At the head end of a sun lounger, this slat stops the foot of the backrest's prop in its lowest position, taking 2,280 N toward the head and 780 N downward, spread over its middle 618 mm. It spans 734 mm between side rails 58 mm wide and 50 mm high, with no support between them; the foot bears on its upper edge 78 mm from the end rail's inner face and 12 mm above the side rails' underside. Above it, the folded backrest and prop come down to 13 mm over that underside, while below there is free room as far as the leg, whose face is 99 mm from the end rail. One is needed per lounger, 300 a year, and it lives outdoors.

The load pushes sideways and down on an unsupported span. Spread over 618 mm, each load has a bending lever of 734 / 4 - 618 / 8 = 106 mm. A plain teak slat, 56 x 12 mm, would see 39 MPa from the sideways thrust and 780 x 106 / 1,344 = 62 MPa from the downward part. Together that is above the 95 or so at which teak breaks.

There is no room above, so the depth goes below: a rib, 32 mm wide and 14 deep, along the head side. It brings the downward part to about 20 MPa. The slat is routed from 26 mm stock, and the rebate leaves the catching edge 12 mm thick.

The tenons, 48 x 7 x 24 mm, lie in the upper 12 mm, so they enter the rails above their underside. Only a thin lip of rail is left beneath them, so each tenon has two 4.5 mm holes, 24 mm apart, for screws that hang it from the thick wood above.

The part in CadQuery (millimetres):

```python
"""Head slat. Deep stock, rebated so that its catching edge is only 12 mm thick.

The origin is the middle of the stock, 50 mm from the end rail's inner face and 1 mm below
the side rails' underside; x runs across the lounger, y toward the head and z up.
"""

import cadquery as cq

EASE = 2
WIDTH = 850
RAIL_W = 58
INNER_W = WIDTH - 2 * RAIL_W
BAY_SLAT_W = 56
BAY_SLAT_T = 12
RIB_W, RIB_H = 32, 14  # along the head side, below the slat's own thickness
HEAD_TENON_W, HEAD_TENON_T, HEAD_TENON_LENGTH = 48, 7, 24
HEAD_TENON_Z = 2 + RIB_H / 2
HEAD_SCREWS = [(x, (INNER_W + HEAD_TENON_LENGTH) / 2) for x in (-12, 12)]  # they hang the tenons from the rail's thick wood above
SCREW_HOLE = 4.5

# A planed length along x, with eased edges.
slat = cq.Workplane("XY").box(INNER_W, BAY_SLAT_W, BAY_SLAT_T + RIB_H).edges("|X").fillet(EASE)

# A tenon at each end.
tenons = (
    cq.Workplane("YZ", origin=(0, 0, HEAD_TENON_Z))
    .slot2D(HEAD_TENON_W, HEAD_TENON_T)
    .extrude(INNER_W / 2 + HEAD_TENON_LENGTH, both=True)
)

rebate = (
    cq.Workplane("XY")
    .box(INNER_W, BAY_SLAT_W, RIB_H, centered=(True, False, False))
    .translate((0, -BAY_SLAT_W / 2 - RIB_W, -(BAY_SLAT_T + RIB_H) / 2))
)

bores = (
    cq.Workplane("XY")
    .pushPoints([(s * y, x) for s in (-1, 1) for x, y in HEAD_SCREWS])
    .circle(SCREW_HOLE / 2)
    .extrude(RIB_H)
)

result = slat.union(tenons).cut(rebate).cut(bores)
```
